On the flat aluminium floor of a mobile sprayer stands a plastic tank, 240 mm wide, 170 mm long and about 14 kg when full, which a strap holds down but doesn't locate. Design what keeps its foot from sliding under shocks of 1 g in any horizontal direction. From the tank's centre, a sump of 50 mm diameter hangs down 75 mm to the left, seen from the front, and 45 mm to the rear, through the floor; disinfectant gets spilled here, and ten are needed a year.

The tank needs an edge on all four sides, and spills need a way out. A shallow tray does both: 1.5 mm 5052 sheet, laser-cut, with four flanges folded up and the base welded to the floor.

Inside it measures 245 x 175 mm, so the tank has 2.5 mm of play on each side for the scatter of a plastic moulding. The flanges are 24 mm high. If 140 N acts at the very top of a short one, the bending stress at its root is 140 x 22.5/63 = 50 MPa. The sheet yields at about 190, but beside the welds, which soften it, perhaps at only 65; the flange holds there too, with less to spare.

The flanges stop short of the corners, so they fold without touching, need no corner welds and let liquid run out. A 58 mm hole clears the sump by 4 mm all round and drains the middle.

The part in OpenSCAD (millimetres):

```openscad
// Tank tray.

$fn = 96;

SKIN = 1.5;
TANK_W = 240;
TANK_L = 170;
TANK_Y = 445;
SUMP_AT = [-75, 490];
SUMP_D = 50;
TRAY_W = TANK_W + 8;
TRAY_L = TANK_L + 8;
TRAY_H = 24;

SUMP_HOLE = SUMP_D + 8;
SUMP_IN_TANK = [SUMP_AT[0], SUMP_AT[1] - TANK_Y];

eps = 0.01;

// Round bosses or holes along z.
module rod(d, z0, z1, at = [[0, 0]]) {
    for (p = at)
        translate([p[0], p[1], z0])
            cylinder(d = d, h = z1 - z0);
}

// Upright rectangle from y0 to y1 with its two lower corners rounded.
module trough(width, y0, y1, r) {
    hull() {
        for (x = [-1, 1] * (width / 2 - r))
            translate([x, y0 + r])
                circle(r);
        translate([-width / 2, y0 + r])
            square([width, y1 - y0 - r]);
    }
}

// Section of a sheet bent up at both sides, to an inside radius of one thickness.
module folded(across, height, t) {
    difference() {
        trough(across, 0, height, 2 * t);
        trough(across - 2 * t, t, height + 1, t);
    }
}

difference() {
    union() {
        rotate([90, 0, 0])
            linear_extrude(height = TRAY_L - 6 * SKIN, center = true)
                folded(TRAY_W, TRAY_H, SKIN);
        rotate([90, 0, 90])
            linear_extrude(height = TRAY_W - 6 * SKIN, center = true)
                folded(TRAY_L, TRAY_H, SKIN);
    }
    rod(SUMP_HOLE, -eps, SKIN + eps, [SUMP_IN_TANK]);
}
```
